All switchgear of a motor starter, about 7 kg with the plate, is fitted and wired on one plate at the bench. The plate then goes through a door opening 304 wide and 653 high. 1,200 a year.

Positions are (x, z) from the cabinet's centre line and base. Four M8 studs with 14 mm spacers stand on the back wall at (±128, 264), (−110, 676) and (115, 676). Room: z 241 to 731.

M4 screws, driven from the front:
- rails: x −100, 0 at z 622; −128, −28 at 312; −104, −4, 96 at 446
- ducts: −100, 0 at 700, 544 and 372; −134.5 at 396 and 676
- current transformer: 123 at 308 and 352
- cover: ±108 at 508

M5 screws:
- breaker: 52.5, 77.5 at 570 and 660
- cable clips: 118 at 475, 560 and 645

One person must be able to hang it.

The plate is 296 × 462 mm, which passes the opening with 4 mm to spare on each side. I choose 1.5 mm galvanised steel, which needs no coating, so bare metal stays available for earthing. Both long edges are folded back 15 mm to stiffen it; the folds stop 0.5 mm short of the back wall.

There are 26 screw points, and no one can reach behind the plate once it hangs. Plain 1.5 mm sheet gives an M4 screw only two threads. So each hole is drawn into a collar before tapping, which makes the thread 2.9 mm deep for M4 and 3.1 for M5, about four threads. A turret press pierces, collars and taps in one clamping, which saves loose or pressed-in nuts. The brake then folds the edges.

The two lower stud holes are slots open to the bottom edge. The fitter sets the plate down on those studs and tips it back onto the upper two. The studs carry the weight, but with the switchgear on, the centre of mass lies some 35 mm in front of the plate. That tips the top outward with 7 × 9.81 × 35 / 412 = 6 N, and the plate can slide off the upper studs. So one hand holds the top back until the first upper nut is on.

The part in FreeCAD (millimetres):

```python
"""Mounting plate. The middle of its face is the origin, 483 above the cabinet's base; y is up (the cabinet's z) and +z is the front. Both long edges are folded back."""

import FreeCAD as App
import Part
from FreeCAD import Vector

PLATE_T = 1.5  # the mounting plate
CLEAR = {3: 3.4, 4: 4.5, 5: 5.5, 6: 6.6, 8: 9}  # clearance holes by thread
PLATE_W, PLATE_Z, PLATE_FLANGE = 296, (252, 714), 15
COLLAR_H = {4: 1.4, 5: 1.6}  # behind the tapped holes
PLATE_STUDS = [(-128, 264), (128, 264), (-110, 676), (115, 676)]
RAIL_PITCH = 25
CONTROL_Z, CONTACTOR_Z = 622, 446  # the upper rails
STRIP_X, STRIP_Z = -78, 312  # the terminals' rail
SHORT_RAIL_X = -50
LONG_RAIL_X = -4
DUCT_W = 25
DUCT_PITCH = 20
DUCT_Z, DUCT_L = (700, 544, 372), 144
RISER_X = SHORT_RAIL_X - (DUCT_L + DUCT_W) / 2
RISER_Z = (DUCT_Z[0] + DUCT_Z[-1]) / 2
BREAKER_HOLES = (25, 90)
POWER_X, BREAKER_Z = 65, 615
BAR_COVER_SCREWS = [(side * 108, 508) for side in (-1, 1)]
CT_FEET = 44
CT_X = 123
CT_Z = 330
POWER_CLIP = dict(d=18, wide=12, t=0.8, hole=5.3, reach=16)
POWER_CLIP_X, POWER_CLIP_Z = 134, (475, 560, 645)


def span(size, middle=0):
    return middle - size / 2, middle + size / 2


def corners(size):
    return [(i * size[0] / 2, j * size[1] / 2) for i in (-1, 1) for j in (-1, 1)]


def block(x, y, z):
    """A pad or pocket between two values on each axis."""
    return Part.makeBox(abs(x[1] - x[0]), abs(y[1] - y[0]), abs(z[1] - z[0]), Vector(min(x), min(y), min(z)))


def boss(d, z, places=((0, 0),)):
    """Round bosses or bores along z."""
    return [Part.makeCylinder(d / 2, abs(z[1] - z[0]), Vector(x, y, min(z))) for x, y in places]


def rounded(width, length, z, r):
    """A block along y with its two long upper edges rounded."""
    body = block(span(width), span(length), z)
    edges = [e for e in body.Edges if e.CenterOfMass.z > max(z) - 0.01 and abs(e.CenterOfMass.x) > width / 4]
    return body.makeFillet(r, edges)


def folded(width, length, flange, t):
    """A sheet t thick with both long edges folded back, with square bends of inside radius t."""
    outside = rounded(width, length, (-flange, 0), 2 * t)
    inside = rounded(width - 2 * t, length, (-flange, -t), t)
    return outside.cut(inside)


SHORT_RAILS = [(SHORT_RAIL_X, CONTROL_Z), (STRIP_X, STRIP_Z)]
RAIL_SCREWS = [(x + k * RAIL_PITCH, z) for x, z in SHORT_RAILS for k in (-2, 2)] + [(LONG_RAIL_X + k * RAIL_PITCH, CONTACTOR_Z) for k in (-4, 0, 4)]
DUCT_SCREWS = [(SHORT_RAIL_X + k * 2.5 * DUCT_PITCH, z) for z in DUCT_Z for k in (-1, 1)] + [(RISER_X, RISER_Z + k * 7 * DUCT_PITCH) for k in (-1, 1)]
BREAKER_SCREWS = [(POWER_X + x, BREAKER_Z + z) for x, z in corners(BREAKER_HOLES)]
CT_SCREWS = [(CT_X, z) for z in span(CT_FEET, CT_Z)]
CLIP_SCREWS = [(POWER_CLIP_X - POWER_CLIP["reach"], z) for z in POWER_CLIP_Z]
PLATE_TAPS = {4: RAIL_SCREWS + DUCT_SCREWS + CT_SCREWS + BAR_COVER_SCREWS, 5: BREAKER_SCREWS + CLIP_SCREWS}
PLATE_MIDDLE = sum(PLATE_Z) / 2

plate = folded(PLATE_W, PLATE_Z[1] - PLATE_Z[0], PLATE_FLANGE, PLATE_T)
for d, places in PLATE_TAPS.items():
    plate = plate.multiFuse(boss(d + PLATE_T, (-PLATE_T, -PLATE_T - COLLAR_H[d]), [(x, z - PLATE_MIDDLE) for x, z in places]))
plate = plate.removeSplitter()
for d, places in (*PLATE_TAPS.items(), (CLEAR[8], PLATE_STUDS)):
    plate = plate.cut(boss(d, (0, -PLATE_FLANGE), [(x, z - PLATE_MIDDLE) for x, z in places]))
for x, z in PLATE_STUDS[:2]:
    plate = plate.cut(block(span(CLEAR[8], x), (PLATE_Z[0] - PLATE_MIDDLE, z - PLATE_MIDDLE), (0, -PLATE_T)))

result = plate.removeSplitter()
Part.show(result)
```
